This wall supports one edge of seven wafer frames and carries a swinging wire lock. Datum: front lower corner of the inner face; y back, z up, d outward; millimetres.

- Wall: 386 long, 182 high, used in a clean room.
- Frames 1.5 thick, undersides from z 32 at pitch 20; edges at d 5.5, play 1.5.
- Wire lock, 2.5 diameter: upright axis at y 37, d 7.5. Arms 47 long at z 2 and 180.5, bent at radius 5; ends reach z 14 and 166. It swings 310 degrees round the front. Parked, its bar stands at y 84, d 9, and may not project.
- A 5 thick catch reaches the parked bar from inside at z 10–15.
- M4 screws: y 164, 222 at z 174; y 106, 146, 262, 324 at z 8.5.
- The upper member, which brings in the lift, butts on the inner face at y 138–169 and 217–248, z 167.5–179.5.
- Lower members end at d 3, y 95–157 and 253–333; their tongues at z 13 and sheets on z 19 and 166 reach d 4.5.
- Stop screws, M3: y 293, z 34 and 154. Stacking pin and socket, 5 mm: y 193.
- Lift: 125 N. Yearly need: 200.

The wire lock shapes this plate as much as the frames do. It is milled on both faces from 12 mm 6061-T6 plate to 11 thick, with slots 4 high and 7 deep for the frames' edges.

Notches at the front corners, 5 high below and 7 above, run back 88 mm so that both arms can swing within the wall's height. The bar parks in an outer groove 6 wide and 3.2 deep, about 0.7 below the face. Where the groove crosses the slots, only 0.8 mm of wall is left. A 6 x 8 window lets the catch through to it.

The pivot holes are 2.7 in diameter and drilled into the notches' edges. The upper is 9 deep, so the wire hangs on its end there; the lower is 11 deep and leaves 2 mm spare, so the bar is not squeezed lengthwise. Countersunk mouths make room for the lower bend, which starts inside the hole.

Housings 2 mm deep locate the lower members.

The part in build123d (millimetres):

```python
"""Right side plate. It lies on its outer face: x runs to the front from mid-depth, y up, z inward.

The constants' X and Y count from the middle between the two walls: the brief's d is X - 184.5, its y is Y + 193.
"""

from build123d import *

WIDTH, DEPTH, HEIGHT = 391, 386, 182
SLOT_SPAN, RIB_SPAN, RAIL_SPAN = 383, 369, 371
SLOTS, PITCH, FIRST_LEDGE = 7, 20, 32
SLOT_H, SLOT_CHAMFER = 4, 0.5
FLARE_R, FLARE_L, NOSE = 5, 20, 4  # lead-in cone at each mouth; chamfer on the ribs' ends
FRONT = -DEPTH / 2
SIDE_T, WALL_T, RAIL_T = [(WIDTH - span) / 2 for span in (RIB_SPAN, SLOT_SPAN, RAIL_SPAN)]
LEDGE_Z = [FIRST_LEDGE + i * PITCH for i in range(SLOTS)]
SLOT_Z = [z + SLOT_H / 2 for z in LEDGE_Z]
SHEET_T, FLOOR_Z, COVER_Z = 1.5, 19, 166
GROOVE_W, GROOVE_SPAN, BASE_GROOVE_Z = 2, 379, 13
GROOVE_Z = [BASE_GROOVE_Z, FLOOR_Z + SHEET_T / 2, COVER_Z + SHEET_T / 2]
GROOVE_WALL = (WIDTH - GROOVE_SPAN) / 2
BRIDGE_SCREWS = [(y, 174) for y in (-29, 29)]
BASE_SCREW_Z = 8.5
FRONT_SCREWS = [(y, BASE_SCREW_Z) for y in (-87, -47)]
REAR_SCREWS = [(y, BASE_SCREW_Z) for y in (69, 131)]
FRAME_SCREWS = BRIDGE_SCREWS + FRONT_SCREWS + REAR_SCREWS
M4_CLEAR, CBORE_D, CBORE_DEPTH = 4.5, 8, 4.4
M3_CLEAR, CSINK_D = 3.4, 6.8
STOP_Y = 100
STOP_SCREWS = [(STOP_Y, SLOT_Z[0]), (STOP_Y, SLOT_Z[-1])]
PRESS = 0.02  # interference of the dowels
STACK_D, STACK_SUNK = 5, 8
SOCKET_D, SOCKET_DEPTH = 6, 5
WEB_Z = 15
FRONT_BASE_Y = (-98, -36)
REAR_BASE_Y = (60, 140)
HOUSING = 2
BASE_FIT = 0.1
WIRE_D = 2.5
BAIL_X = 192
BAIL_Y = -156
BAIL_R = 47
NOTCH_R = 3.5
BAIL_BORE, BAIL_MOUTH, BAIL_SUNK = 2.7, 5.4, 9
BAIL_DEPTHS = (BAIL_SUNK + 2, BAIL_SUNK)  # it hangs on its upper end, the lower has end play
PARK_W, PARK_DEPTH, PARK_PLAY = 6, 3.2, 1
PARK_Y = BAIL_Y + BAIL_R - WIRE_D / 2 - PARK_PLAY + PARK_W / 2
NOTCH_Y, NOTCH_Z = PARK_Y + PARK_W / 2, (5, 175)
CATCH_T = 5
CORNER_R = 1.75
ON_BASE = (Align.CENTER, Align.MIN)


def mirrored(half):
    """Corners (u, v) or (u, v, radius), followed by their mirror image about u = 0."""
    return half + [(-u, *rest) for u, *rest in reversed(half)]


def outline(corners):
    """A polygon, counter-clockwise; a corner's third number is its radius."""
    with BuildSketch() as sketch:
        Polygon(*[corner[:2] for corner in corners], align=None)
        for u, v, radius in [corner for corner in corners if len(corner) == 3]:
            fillet(sketch.vertices().sort_by_distance((u, v, 0))[0], radius)
    return sketch.sketch


def edge_plane(x, y, way, inset=SIDE_T / 2):
    """The mouth of a hole in a side plate's upper (1) or lower (-1) edge."""
    return Plane((x, y, inset), z_dir=(0, way, 0))


def side_plate():
    """What both side plates share. It lies on its outer face: x to the back, y up."""
    with BuildPart() as plate:
        with BuildSketch():
            Rectangle(DEPTH, HEIGHT, align=ON_BASE)
        extrude(amount=SIDE_T)
        chamfer(plate.edges().filter_by(Axis.Y).group_by(Axis.Z)[-1].sort_by(Axis.X)[0], NOSE)
        # Frame slots, grooves for bases and sheets, and the bottom rail's rebate
        with BuildSketch(Plane.YZ):
            with Locations([(z, 0) for z in SLOT_Z]):
                Polygon(*mirrored([(SLOT_H / 2, WALL_T), (SLOT_H / 2, SIDE_T - SLOT_CHAMFER),
                                   (SLOT_H / 2 + SLOT_CHAMFER, SIDE_T)]), align=None)
            with Locations([(z, GROOVE_WALL) for z in GROOVE_Z]):
                Rectangle(GROOVE_W, SIDE_T, align=ON_BASE)
            with Locations((0, RAIL_T)):
                Rectangle(FLOOR_Z, SIDE_T, align=Align.MIN)
        extrude(amount=DEPTH / 2, both=True, mode=Mode.SUBTRACT)
        # Housings for the bases
        with BuildSketch(Plane.XY.offset(RAIL_T - HOUSING)):
            for front, back in (FRONT_BASE_Y, REAR_BASE_Y):
                with Locations(((front + back) / 2, 0)):
                    Rectangle(back - front + BASE_FIT, FLOOR_Z, align=ON_BASE)
        extrude(amount=HOUSING, mode=Mode.SUBTRACT)
        with Locations([(FRONT, z, WALL_T + SLOT_H / 2) for z in SLOT_Z]):
            add(flare(), mode=Mode.SUBTRACT)
        with Locations([Plane(at, z_dir=(0, 0, -1)) for at in FRAME_SCREWS]):
            CounterBoreHole(M4_CLEAR / 2, CBORE_D / 2, CBORE_DEPTH)
        with Locations([Plane(at, z_dir=(0, 0, -1)) for at in STOP_SCREWS]):
            CounterSinkHole(M3_CLEAR / 2, CSINK_D / 2, counter_sink_angle=90)
        with Locations(edge_plane(0, HEIGHT, 1)):
            Hole((STACK_D - PRESS) / 2, STACK_SUNK)
        with Locations(edge_plane(0, 0, -1)):
            Hole(SOCKET_D / 2, SOCKET_DEPTH)
    return plate.part


def flare():
    """A slot's lead-in: half a cone, open toward the rib tips."""
    with BuildPart() as lead_in:
        with BuildSketch():
            Polygon((0, -FLARE_R), (FLARE_L, 0), (0, 0), align=None)
        revolve(axis=Axis.X, revolution_arc=180)
        with BuildSketch():
            Polygon((0, -FLARE_R), (FLARE_L, 0), (0, FLARE_R), align=None)
        extrude(amount=SIDE_T)
    return lead_in.part


def right_outline():
    """The right plate, notched above and below for the bail's arms; x runs to the front."""
    low, high = NOTCH_Z
    return outline([(FRONT, 0), (-NOTCH_Y, 0), (-NOTCH_Y, low, NOTCH_R), (-FRONT, low), (-FRONT, high),
                    (-NOTCH_Y, high, NOTCH_R), (-NOTCH_Y, HEIGHT), (FRONT, HEIGHT)])


def bail_planes():
    """The mouths of the bail's pivot holes."""
    return [edge_plane(-BAIL_Y, z, way, WIDTH / 2 - BAIL_X) for z, way in zip(NOTCH_Z, (-1, 1))]


def catch_window():
    """Lets the catch's jaw through into the parking groove"""
    with BuildSketch() as sketch, Locations((-PARK_Y, WEB_Z - CATCH_T / 2)):
        RectangleRounded(PARK_W, CATCH_T + 3, CORNER_R)
    return sketch.sketch


with BuildPart() as plate:
    add(side_plate().mirror(Plane.YZ))
    extrude(right_outline(), SIDE_T, mode=Mode.INTERSECT)
    # Parking groove
    with BuildSketch(), Locations((-PARK_Y, 0)):
        Rectangle(PARK_W, HEIGHT, align=ON_BASE)
    extrude(amount=PARK_DEPTH, mode=Mode.SUBTRACT)
    extrude(catch_window(), SIDE_T, mode=Mode.SUBTRACT)
    for mouth, depth in zip(bail_planes(), BAIL_DEPTHS):
        with Locations(mouth):
            CounterSinkHole(BAIL_BORE / 2, BAIL_MOUTH / 2, depth, 90)

result = plate.part
```
